At the end of its return stroke, the piston of a small air cylinder must land softly on this part. It sits in a blind pocket in the end face of an aluminium cover. From that face the pocket is 1.4 mm deep and 6.1 mm across, widened to 6.9 mm over its last 0.8 mm. Air for the next stroke comes through a 2 mm hole in the middle of the floor, and must reach the whole 10 mm piston at once. The flat piston face should come to rest 0.6 mm ahead of the cover and never strike it. Each stop brings 0.035 J, with 46 N of air force still pushing, at -20 to 70 °C. The part must stay in place without glue. Quantity: 100,000 a year.

A moulded TPU ring can both absorb the blow and hold itself in. It is 2 mm high, so it stands 0.6 mm out of the pocket. A 6.7 x 0.6 mm flange squeezes through the 6.1 mm mouth and springs out in the undercut, with 0.3 mm of catch a side.

The body is 5.9 mm across with a 2 mm hole that matches the air hole, so the whole base is supported. I estimate that it gives 0.40 to 0.56 mm at 0.035 J alone, which is a stiffness of 438 to 223 N/mm. The 46 N of air force adds its work on the way, and makes that 0.52 to 0.80 mm. Only 0.6 mm is available, so with a soft grade the piston would strike the cover. The grade must give the ring at least 400 N/mm even at 70 °C, for 0.55 mm. That is still close, and must be tested with the chosen grade.

Two vents of 1.6 x 0.3 mm cross the striking face. Without them air would act only on the 2 mm hole, which is 1.6 N at 0.5 MPa, until the piston lifted. A 0.2 mm chamfer runs round the striking edge.

CAD program (CadQuery, mm):

```python
"""Rear bumper."""

import cadquery as cq

REAR_BUMPER_OD, REAR_BUMPER_ID, REAR_BUMPER = 5.9, 2, 2
FLANGE_D, FLANGE = 6.7, 0.6  # snaps into the undercut of the pocket
BUMPER_CHAMFER = 0.2
VENT_COUNT, VENT_WIDTH, VENT_DEPTH = 2, 1.6, 0.3  # air reaches the whole piston at the stops


def ring(outer, inner, length):
    return cq.Workplane("XY").circle(outer / 2).circle(inner / 2).extrude(length)


def bumper(outer, inner, height):
    """Seat on z = 0; the striking face has radial air vents."""
    return (
        ring(outer, inner, height)
        .faces(">Z")
        .edges(cq.selectors.RadiusNthSelector(-1))
        .chamfer(BUMPER_CHAMFER)
        .faces(">Z")
        .workplane(origin=(0, 0, height))
        .polarArray((outer + inner) / 4, 90, 360, VENT_COUNT)
        .rect(outer / 2, VENT_WIDTH)
        .cutBlind(-VENT_DEPTH)
    )


result = bumper(REAR_BUMPER_OD, REAR_BUMPER_ID, REAR_BUMPER).union(
    ring(FLANGE_D, REAR_BUMPER_ID, FLANGE)
)
```
